Something has to keep a swinging cam lever in line with its cam. The lever turns on a fixed steel pin, 11.94 mm in diameter, between two frame partitions.

Take the lever's outer face as datum: the partition lies 55 mm away along the pin. The lever's boss is 30 mm across there and swings 27 degrees in each operation. It must stay free, but may not drift sideways by more than about half a millimetre. Only slight side forces occur, as the cam pushes square to the pin.

Other moving parts pass no nearer than 22 mm from the pin's axis. Greased, indoors, 10,000 operations; 2,000 a year.

The job is to fill a 55 mm gap along a pin with hardly any load, so a plain tube does it. It is turned and parted from 11SMnPb30 bar, which cuts fast and leaves clean end faces.

The length is 54.7 mm. The 0.3 mm left over lets the lever swing freely and stays within the drift allowed. The bore is 12.2 mm, about a quarter of a millimetre over the pin, so the spacer slips on easily during assembly and may turn with the lever.

At 16 mm outside, the wall is 1.9 mm: stiff enough to drill and part without chatter, and with a ring of about 84 mm² to bear on lever and partition. It also stays far inside the 22 mm of free room.

CAD program (OpenSCAD, mm):

```openscad
// Long spacer.

$fn = 96;

END_PLAY = 0.3;
MOTOR_WALL_Y = 147;
PIN_D = 12;
PLATE_T = 5;
OUTER_PAIR = 12;
LINK_GRIP = 2 * (OUTER_PAIR + PLATE_T);
SPACER_D = 16;
CAM_Y = 75;

eps = 0.01;

// A plain tube that stands on z = 0.
module make_ring(bore, outside, length) {
    difference() {
        cylinder(d = outside, h = length);
        translate([0, 0, -eps])
            cylinder(d = bore, h = length + 2 * eps);
    }
}

module make_long_spacer() {
    make_ring(PIN_D + 0.2, SPACER_D, MOTOR_WALL_Y - CAM_Y - LINK_GRIP / 2 - END_PLAY);
}

make_long_spacer();
```
